Make the floor and back of a box for a data logger under a drone. Datum: underside of the floor on the payload's centre line; x right as seen from the drone's front, y rearward, mm.

- In front, scanner and camera end at y −20. Above, a frame's flat underside is at z 89.
- Two side plates, 6 thick and centred at x ±43.5, stand on the floor from y −19.5 to 46.5 and carry it by M2.5 screws from below at y −10.5 and 37.5. Their lower rear corners are bevelled by 2.
- The logger, 140 g, stands on the floor: M2.5 from below at (24, −1.5) and (24, 28.5).
- An M12 panel socket, 12.2 hole, goes through the back at x 24, z 76.5; its cable is plugged in by hand.

Keep within x ±48 and forward of y 50. A hard landing gives 14 g. 100 a year.

At 14 g the logger weighs 19 N, and a hand pushes on the plug. Neither needs a machined part, so floor and back are one sheet, laser-cut and bent once. 5052-H32 bends without cracking, which 6061-T6 at this thickness might not.

The sheet is 1.52 mm thick and 93 mm wide, flush with the outer faces of the side plates. The floor runs from y −19.5, just clear of the scanner, to the back at y 48. The back closes the box up to z 88.5, 0.5 mm below the frame's underside. A brake holds such a height only to about 0.25 mm, and a back drawn right up to the frame could come out that much too tall and keep the frame off the side plates.

The bend has a 2 mm inside radius, which fits the bevelled corners of the side plates, so these stand flat on the floor. They also brace the back when the cable is plugged in.

All holes are cut in the flat: six of 2.9 mm for the side plates and the logger, and one for the socket. None lies near the bend, so the brake does not distort them.

The model, in OpenSCAD:

```openscad
// Logger tray. Floor and back of the logger's box

$fn = 96;

CLEAR = 2.9;  // M2.5
SOCKET_HOLE = 12.2;
SENSOR_H = 89;
SENSOR_W = 93;
SENSOR_MID = -20;
SENSOR_REAR = 48;
SIDE_T = 6;
TRAY_T = 1.52;
TRAY_BEND = 2;
BACK_GAP = 0.5;  // below the frame; a brake holds the back's height to about 0.25
SIDE_X = (SENSOR_W - SIDE_T) / 2;
SIDE_L = SENSOR_REAR - SENSOR_MID - TRAY_T - 0.5;
SIDE_Y = SENSOR_REAR - TRAY_T - SIDE_L / 2;
SIDE_HOLES = [-24, 24];
SIDE_SCREWS = [for (s = [1, -1], y = SIDE_HOLES) [s * SIDE_X, SIDE_Y + y]];
LOGGER_AT = [24, SIDE_Y];
LOGGER_PITCH = 30;
TRAY_SCREWS = [for (s = [1, -1]) [LOGGER_AT[0], SIDE_Y + s * LOGGER_PITCH / 2]];
INLET_Z = 76.5;  // the payload's own M12 socket, in the tray's back
eps = 0.01;

front = SIDE_Y - SIDE_L / 2;
inner = SENSOR_REAR - TRAY_T;
top = SENSOR_H - BACK_GAP;

function arc(centre, r, start, end, steps = $fn / 4) =
    [for (i = [0:steps])
        let (a = start + (end - start) * i / steps)
        centre + r * [cos(a), sin(a)]];

module section() {
    bend = [inner - TRAY_BEND, TRAY_T + TRAY_BEND];
    polygon(concat(
        [[front, 0]],
        arc(bend, TRAY_BEND + TRAY_T, -90, 0),
        [[SENSOR_REAR, top], [inner, top]],
        arc(bend, TRAY_BEND, 0, -90),
        [[front, TRAY_T]]
    ));
}

// A cutter through the sheet, along z
module hole(d) {
    translate([0, 0, -eps])
        cylinder(d = d, h = TRAY_T + 2 * eps);
}

difference() {
    rotate([90, 0, 90])
        linear_extrude(SENSOR_W, center = true)
            section();

    for (at = concat(SIDE_SCREWS, TRAY_SCREWS))
        translate(at)
            hole(CLEAR);

    translate([LOGGER_AT[0], inner, INLET_Z])
        rotate([-90, 0, 0])
            hole(SOCKET_HOLE);
}
```
